This flange joins a cryocooler's crankcase to its motor housing and carries the motor. Measure from the crankcase's front face towards the motor, and from the motor's axis.

- Crankcase: 100 mm mouth, 7.5 mm deep; four M6 threads on an 88 mm square, worked from the motor side.
- Housing barrel: 96 mm bore, 102 mm outside, starting at 10 mm.
- Motor: seat at 5 mm, 62 mm wide, with a 38 mm pilot and four M5 threads on 52 mm at 45 degrees. The 86 mm body starts at 10 mm. Torque is 9 N m.
- Eight M5 tie bolts at (±49.5, ±31.5) and (±31.5, ±49.5) mm. Their 8.5 × 5 mm heads sit at this end, and each pulls 2.35 kN.

Helium at up to 26 bar fills both sides and must flow from the crankcase past the motor. Both joints must be tight to the room. Keep it light. Quantity: 400 a year.

Two round joints, a motor seat and a square of screws meet in one plate. It is turned, so that both spigots and the motor's pilot bore share an axis, then milled and drilled. 6061-T6 keeps it light.

The plate is 112 mm square and 10 mm thick. A 7 mm spigot on each side enters the crankcase and the barrel. Each has a groove 1.5 mm deep, which squeezes a 2 mm O-ring by 25%.

The motor sits on a 12 mm web. Pressure is equal on both sides of it, so it only carries the motor. Four 8 mm holes on 73 mm let the gas through, just outside the motor's 62 mm seat.

Tie heads sink 5.5 mm into the front, below the joint face, with 4.5 mm of metal under them. Each tie is 13.7 mm from a corner screw, which keeps the bending lever short. Pressure puts 2.6 × 7,854 / 4 = 5.1 kN on each M6. The two lower ones are countersunk.

CAD program (CadQuery, mm):

```python
"""Motor flange."""

from math import cos, radians, sin
import cadquery as cq

EDGE_BREAK = 0.4  # on cut edges that a hand meets
SQUARE, CORNER = 112, 6.5
SPIGOT_L = 7
SPIGOT_PLAY = 0.08
MOUTH_D = 100
GLAND_W = 2.7
GLAND_DEPTH = 1.5
GLAND_LAND = 2
FLANGE_T = 10
BARREL_BORE = 96
CORNER_PITCH = 88
TIE_FAR = 49.5
TIE_NEAR = 31.5
HEAD_SEAT_D, HEAD_SEAT = 9.5, 5.5  # counterbore for M5
PILOT_D = 38
MOTOR_PCD = 52
MOTOR_SEAT, MOTOR_ROOM_D, VENT_D, VENT_PCD = 5, 89, 8, 73
CLEAR = {3: 3.4, 4: 4.5, 5: 5.5, 6: 6.6}


def circle_of(d, count, start=0):
    return [(d / 2 * cos(a), d / 2 * sin(a)) for a in (radians(start + 360 * i / count) for i in range(count))]


UPPER_CORNERS, LOWER_CORNERS = ([(s * CORNER_PITCH / 2, t * CORNER_PITCH / 2) for s in (-1, 1)] for t in (1, -1))
TIES = [(s * a, t * b) for s in (-1, 1) for t in (-1, 1) for a, b in ((TIE_FAR, TIE_NEAR), (TIE_NEAR, TIE_FAR))]
MOTOR_HOLES, VENTS = circle_of(MOTOR_PCD, 4, 45), circle_of(VENT_PCD, 4)


def level(z, plane="XY"):
    return cq.Workplane(plane, origin=(0, 0, z))


def disc(d, z0, z1):
    return level(z0).circle(d / 2).extrude(z1 - z0)


def gland(d, z0, depth=GLAND_DEPTH):
    return level(z0).circle(d / 2).circle(d / 2 - depth).extrude(GLAND_W)


back = FLANGE_T + SPIGOT_L
flange = (
    cq.Workplane("XY")
    .rect(SQUARE, SQUARE)
    .extrude(FLANGE_T)
    .edges("|Z")
    .chamfer(CORNER)
    .faces("|Z")
    .edges()
    .chamfer(EDGE_BREAK)
)
mouth_spigot = disc(MOUTH_D - SPIGOT_PLAY, -SPIGOT_L, 0).faces("<Z").edges().chamfer(0.5)
barrel_spigot = disc(BARREL_BORE - SPIGOT_PLAY, FLANGE_T, back).faces(">Z").edges().chamfer(0.5)

result = (
    flange.union(mouth_spigot)
    .union(barrel_spigot)
    .cut(gland(MOUTH_D, GLAND_LAND - SPIGOT_L))
    .cut(gland(BARREL_BORE, back - GLAND_LAND - GLAND_W))
    .cut(disc(MOTOR_ROOM_D, MOTOR_SEAT, back))
    .copyWorkplane(level(back))
    .hole(PILOT_D)
    .copyWorkplane(level(back))
    .pushPoints(VENTS)
    .hole(VENT_D)
)
for places, z in (TIES, 0), (MOTOR_HOLES, -SPIGOT_L):
    result = (
        result.copyWorkplane(level(z, "YX"))
        .pushPoints(places)
        .cboreHole(CLEAR[5], HEAD_SEAT_D, HEAD_SEAT)
    )
result = (
    result.copyWorkplane(level(FLANGE_T))
    .pushPoints(UPPER_CORNERS)
    .hole(CLEAR[6])
    .copyWorkplane(level(FLANGE_T))
    .pushPoints(LOWER_CORNERS)  # the lower screws lie flush
    .cskHole(CLEAR[6], 2.24 * 6, 90)
)
```
